Hold the root of a soft, water-filled ribbon on a wall without pinching off its water. Datum: middle of the seat, x out of the wall, z up it.

The silicone ribbon is 8.5 mm wide and 2.8 mm thick. It runs down the wall from z 11 and bends away outward below z −10. A channel 4.2 mm wide lies along the middle of its outer face, under a thin film. It starts at z 1; above that a 1.5 mm feed tube lies glued in the ribbon, and the film stays flat. Where nothing holds it, the film swells by 3.6 mm at each grasp, and any sharp edge will cut it. On the ribbon's upper end sits a bead of cured adhesive, 9.5 mm wide and 3.2 mm thick.

The wall has four 1.7 mm pilot holes on a 16 mm square. M2 × 6 screws must enter it by 4 mm. The next seat is 29 mm away.

An animal can drag the ribbon downward with 0.77 N, in sea water. We use 60 a year.

The clamp may press only on the ribbon's edges, and needs a smooth way out for the film. That shape is easy to print in resin and awkward to mill.

A 20 mm plate carries a hump with a groove 10 mm wide. Over a 6 mm foot under the two upper screws the groove is 2.3 mm deep, so it squeezes the edges by 0.5 mm. A relief 5.5 mm wide stands at least 0.25 mm clear of the film over the tube and the channel. The adhesive bead is too thick for the groove and is there to stop a slipping ribbon.

Below the foot the plate lifts off the wall by 9°. At the lower end that gives 3.4 mm over the film, a little less than its full swell, so the lip is rounded to 0.8 mm. The piece is printed standing on its screwed edge, which keeps support marks off the lip.

The plate is 2 mm thick under the screw heads. Its two lower holes stay empty.

CAD program (CadQuery, mm):

```python
"""Clamp. A saddle over the finger's root. It squeezes the ribbon's edges, leaves the channel open, and stops the bead of adhesive."""

from math import radians, tan
import cadquery as cq

M2_CLEAR_PRINTED = 2.5
FIBRE_T = 0.15
BODY_T, MEMBRANE_T = 2.3, 0.35
FINGER_T = FIBRE_T + BODY_T + MEMBRANE_T
CLAMP_SIZE, CLAMP_HOLE_PITCH, CLAMP_CORNER_R, CLAMP_LIFT = 20, 16, 2, 9
CLAMP_FLANGE_T, CLAMP_T, HUMP_FOOT_W, HUMP_TOP_W, HUMP_R = 2, 4.2, 12, 10.4, 1
CLAMP_FOOT_L, SPOT_FACE_D = 6, 4.6
CLAMP_SQUEEZE = 0.5  # on the two walls beside the channel
RELIEF_W, RELIEF_PLAY, RELIEF_R, LIP_R = 5.5, 0.3, 1, 0.8  # over the channel the clamp stands clear, and its lip is round
GROOVE_W = 10  # room for the squeezed silicone to spread


def clamp_holes(rows=(1, -1)):
    """A clamp's holes on its seat, z out of the wall. Only the upper row has screws."""
    return [(side * CLAMP_HOLE_PITCH / 2, row * CLAMP_HOLE_PITCH / 2) for row in rows for side in (-1, 1)]


foot_rise = RELIEF_PLAY + CLAMP_FOOT_L * tan(radians(CLAMP_LIFT))

# The clamp is drawn upright, and then lifted
hump = (
    cq.Workplane("XY")
    .polyline([
        (0, -HUMP_FOOT_W / 2), (CLAMP_FLANGE_T, -HUMP_FOOT_W / 2), (CLAMP_T, -HUMP_TOP_W / 2),
        (CLAMP_T, HUMP_TOP_W / 2), (CLAMP_FLANGE_T, HUMP_FOOT_W / 2), (0, HUMP_FOOT_W / 2),
    ])
    .close()
    .extrude(CLAMP_SIZE / 2, both=True)
    .edges("|Z and >X")
    .fillet(HUMP_R)
)
# The flange, with the foot behind its upper end
below_foot = cq.Workplane("XY").box(CLAMP_SIZE, 2 * CLAMP_SIZE, CLAMP_SIZE).translate((-CLAMP_SIZE / 2, 0, -CLAMP_FOOT_L))
flange = (
    cq.Workplane("XY")
    .box(2 * CLAMP_FLANGE_T, CLAMP_SIZE, CLAMP_SIZE)
    .edges("|X")
    .fillet(CLAMP_CORNER_R)
    .cut(below_foot)
)
# The relief over the channel, with its round lip
relief = cq.Workplane("XY").box(2 * FINGER_T, RELIEF_W, 2 * CLAMP_SIZE).edges("|Z").fillet(RELIEF_R)
clamp = (
    flange.union(hump)
    .cut(relief)
    .faces("<Z")
    .edges(cq.selectors.BoxSelector(
        (0.1, -RELIEF_W / 2 - 0.1, -CLAMP_SIZE / 2 - 1),
        (CLAMP_T - 0.1, RELIEF_W / 2 + 0.1, -CLAMP_SIZE / 2 + 1),
    ))
    .fillet(LIP_R)
)
# The groove: level over the foot, and then rising
rising_groove = cq.Workplane("XY").box(2 * (FINGER_T - CLAMP_SQUEEZE - foot_rise), GROOVE_W, 2 * CLAMP_SIZE)
level_groove = cq.Workplane("XY").box(2 * (FINGER_T - CLAMP_SQUEEZE), GROOVE_W, 2 * CLAMP_SIZE)
lower_holes = (
    cq.Workplane("YZ")
    .pushPoints(clamp_holes((-1,)))
    .circle(M2_CLEAR_PRINTED / 2)
    .extrude(CLAMP_T, both=True)
)
wall = cq.Workplane("XY").box(CLAMP_SIZE, 2 * CLAMP_SIZE, 2 * CLAMP_SIZE).translate((-CLAMP_SIZE / 2, 0, 0))
clamp = (
    clamp.cut(rising_groove)
    .cut(lower_holes)
    .rotate((0, 0, CLAMP_SIZE / 2), (0, 1, CLAMP_SIZE / 2), -CLAMP_LIFT)
    .translate((RELIEF_PLAY, 0, 0))
    .cut(wall)
    .cut(level_groove)
    .copyWorkplane(cq.Workplane("YZ", origin=(CLAMP_T, 0, 0)))
    .pushPoints(clamp_holes((1,)))
    .cboreHole(M2_CLEAR_PRINTED, SPOT_FACE_D, CLAMP_T - CLAMP_FLANGE_T, CLAMP_T)
)

result = clamp
```
